Each rear lower arm of our buggy hinges on one long pin, and that is your part.

The pin passes in line through an arm ear 8 mm long, a chassis lug of 4.2 mm, an open span of 37 mm, a second lug and a second ear. There is 0.3 mm between each ear and its lug, and the whole stack measures 62 mm. All holes are 3.2 mm. The arm swings 23 degrees and must stay free.

A hard landing puts about 120 N across the pin at the rear ear, which lies outside its lug. The owner must be able to draw the pin out backwards with hand tools, again and again. It runs unlubricated in mud and water. Two per car, 40,000 a year.

A 3 mm steel pin leaves 0.2 mm in the holes, enough for grit and a free swing. The worst place is the step from the rear lug to the ear. If the ear loads the pin at its middle, 120 N x 4.3 mm bends it to about 195 MPa, so it is steel: 23MnB4 wire, zinc plated against rust.

One end is headed, 5 mm across and 1 mm thick, which costs one blow and no extra part. The other end has a groove of 2.3 mm diameter for a standard E-clip, so pliers free the pin and the head draws it out backwards. A clip at both ends would add a part and a groove to every pin.

The groove starts 62.3 mm from the head. That gives the stack 0.3 mm of end play, so the clip can't pinch the arm. About 1 mm of full diameter remains beyond the groove to back the clip.

The model, in FreeCAD:

```python
"""Rear pin."""

import FreeCAD as App
import Part
from FreeCAD import Vector

PIN_GRIPS, END_PLAY = {"Hinge pin": 46, "Carrier pin": 23.4, "Rear pin": 62}, 0.3


def stepped(z, *steps):
    """A shaft from z on; each step is (diameter, end)."""
    cylinders = []
    for d, end in steps:
        cylinders.append(Part.makeCylinder(d / 2, end - z, Vector(0, 0, z)))
        z = end
    return cylinders[0].multiFuse(cylinders[1:])


def pin(grip):
    return stepped(-1, (5, 0), (3, grip + END_PLAY), (2.3, grip + END_PLAY + 0.65), (3, grip + 2))


result = pin(PIN_GRIPS["Rear pin"])
Part.show(result)
```
